A drone's right front arm folds 110° clockwise about an upright pin, the left one mirrored, and this piece, 100,000 a year, ties it to the plastic frame, stops it at both ends and, with a sprung cam in the arm, presses it onto either stop. From the mouth of the arm's barrel on the pin's axis (z up, bearings from x), the barrel is 12.6 mm across with an 8.6 mm bore, and has two lugs 50° wide and 1.8 mm high below its mouth, centred at 55° and 235° when open; the frame's ledge lies at z = −4, with M2 screws from below at 9.6 mm radius, 120° and 240°, and the ground pin is 3.02 mm across. The sprung cam has two lobes, at 145° and 325° when open, with crests at z = 1.3 and flanks of 0.05 mm per degree, and pushes down with 76 N; rotor thrust of 6 N acts upward at 133 mm, bearing 74°, the motor twists the arm with 0.1 N m, and it must last 5,000 folds.

Ramps, stops, journal and threads all belong together here, and the ramps see sliding wear. Metal injection moulding in 420 stainless forms them in one piece, which is tapped and then hardened.

The crest lies at 90°, halfway through the fold, 3 mm above the barrel's mouth. The arm rests 55° to either side on a slope of 0.05 mm per degree, face to face with the sprung cam. That gives 76 × 0.05 × 57.3 = 0.22 N m, twice the motor's twist. Nearer the crest the slope eases to 0.027.

Two shoulders 20° wide stand between the lugs: 180 − 50 − 20 leaves 110° of travel.

Below the ramps an 8.5 mm rim runs in the barrel's bore and, with the pin, takes the thrust's tilting moment, 6 × 133 = 0.8 N m. The pin is pressed into a seat honed to 3 mm.

The ears are raised to 2.6 mm for more thread. One lies outboard of the pin and one inboard, so the screws resist that moment.

The part in FreeCAD (millimetres):

```python
"""Front hinge base. The crest of its cam lies halfway through the fold, so that the arm is pressed onto either stop. One tapped ear lies outboard of the pin and one inboard."""

import FreeCAD as App
import Part
from FreeCAD import Vector
from math import cos, radians, sin

FRONT_FOLD = 110
BORE_D = 8.6
FRONT_BARREL_D = 12.6
JOURNAL_D = 8.5
LEAD_IN = 0.3
LUG_ARC = 50
CAM_D = 8.2
CAM_LAND = 2
CAM_SEAT = 1.3
FRONT_RAMPS = [(37, 0.027), (21, 0.05)]
FLANGE_TOP, FLANGE_BACK, PIN_FIT_D = -2, -4, 3  # the pin is pressed into the honed base
EAR_R = 9.6
EAR_SPREAD = 60
EAR_D = 4.6
EAR_H = 2.6


def polar(radius, angle):
    return radius * cos(radians(angle)), radius * sin(radians(angle))


def polygon(points):
    return Part.makePolygon(points + points[:1])


def sector(r0, r1, a0, a1, z0, z1):
    side = Part.Face(polygon([Vector(*polar(r, a0), z) for r, z in ((r0, z0), (r1, z0), (r1, z1), (r0, z1))]))
    return side.revolve(Vector(0, 0, 0), Vector(0, 0, 1), a1 - a0)


def slot(start, end, width, z, height):
    along = (end - start).normalize() * (width / 2)
    across = Vector(-along.y, along.x, 0)
    outline = Part.Wire([
        Part.LineSegment(start - across, end - across).toShape(),
        Part.Arc(end - across, end + along, end + across).toShape(),
        Part.LineSegment(end + across, start + across).toShape(),
        Part.Arc(start + across, start - along, start - across).toShape(),
    ])
    return Part.Face(outline).extrude(Vector(0, 0, height)).translated(Vector(0, 0, z))


HINGE_EARS = [Vector(*polar(EAR_R, 180 + side * EAR_SPREAD), 0) for side in (-1, 1)]


def cam_drop(ramps, angle):
    """How far a cam's face lies below its crest, at an angle from it."""
    drop, left = 0, angle - CAM_LAND
    for span, pitch in ramps:
        drop, left = drop + pitch * min(max(left, 0), span), left - span
    return drop


def cam_valleys(ramps, crest, bearing):
    """What is cut from the top of a round to leave two lobes with their crests at that height and bearing."""
    def section(turn, angle):
        return polygon([Vector(*polar(r, turn + angle), z) for r, z in oblong_section(1, BORE_D / 2 + 0.3, crest - cam_drop(ramps, abs(angle)), crest + 1)])

    cuts, start = [], CAM_LAND
    for span, _ in ramps:
        cuts += [Part.makeLoft([section(turn, side * (start + span * k / 6)) for k in range(7)], True) for turn in (bearing, bearing + 180) for side in (1, -1)]
        start += span
    return cuts + [sector(1, BORE_D / 2 + 0.3, turn + start, turn + 180 - start, crest - cam_drop(ramps, start), crest + 1) for turn in (bearing, bearing + 180)]


def hinge_base(barrel_d, fold, lugs, ramps, bearing, rest):
    """Flange, stop shoulders and fixed cam, with stock in the pin's hole. With the arm open, the sliding cam stands rest degrees from the crest."""
    free, step, crest = (fold + LUG_ARC) / 2, 360 // lugs, CAM_SEAT + cam_drop(ramps, rest - CAM_LAND)
    profile = polygon([
        Vector(0, 0, FLANGE_TOP),
        Vector(JOURNAL_D / 2, 0, FLANGE_TOP),
        Vector(JOURNAL_D / 2, 0, 1),
        Vector(JOURNAL_D / 2 - 0.05, 0, crest - LEAD_IN),
        Vector(JOURNAL_D / 2 - 0.05 - LEAD_IN, 0, crest),
        Vector(0, 0, crest),
    ])
    journal = Part.Face(profile).revolve(Vector(0, 0, 0), Vector(0, 0, 1), 360)
    journal = journal.cut(cam_valleys(ramps, crest, bearing))
    flange = sector(0, barrel_d / 2 - 0.1, 180 - EAR_SPREAD, 540 - EAR_SPREAD, FLANGE_BACK, FLANGE_TOP)
    shoulders = [sector(CAM_D / 2 - 0.5, barrel_d / 2 - 0.1, turn + free, turn + step - free, FLANGE_TOP, -0.1) for turn in range(0, 360, step)]
    return flange.multiFuse([journal] + shoulders)


def front_base_moulding():
    base = hinge_base(FRONT_BARREL_D, FRONT_FOLD, 2, FRONT_RAMPS, 90, FRONT_FOLD / 2)
    ears = []
    for ear in HINGE_EARS:
        ears.append(slot(ear * 0.6, ear, EAR_D, FLANGE_BACK, FLANGE_TOP - FLANGE_BACK))
        ears.append(Part.makeCylinder(EAR_D / 2 - 0.2, FLANGE_BACK + EAR_H - FLANGE_TOP, ear + Vector(0, 0, FLANGE_TOP)))
    return base.multiFuse(ears)


def oblong_section(r0, r1, z0, z1):
    return [(r0, z0), (r1, z0), (r1, z1), (r0, z1)]


below = Vector(0, 0, FLANGE_BACK - 1)
holes = [Part.makeCylinder(PIN_FIT_D / 2, 10, below)]
holes += [Part.makeCylinder(1, 10, ear + below) for ear in HINGE_EARS]

result = front_base_moulding().cut(holes).removeSplitter()
Part.show(result)
```
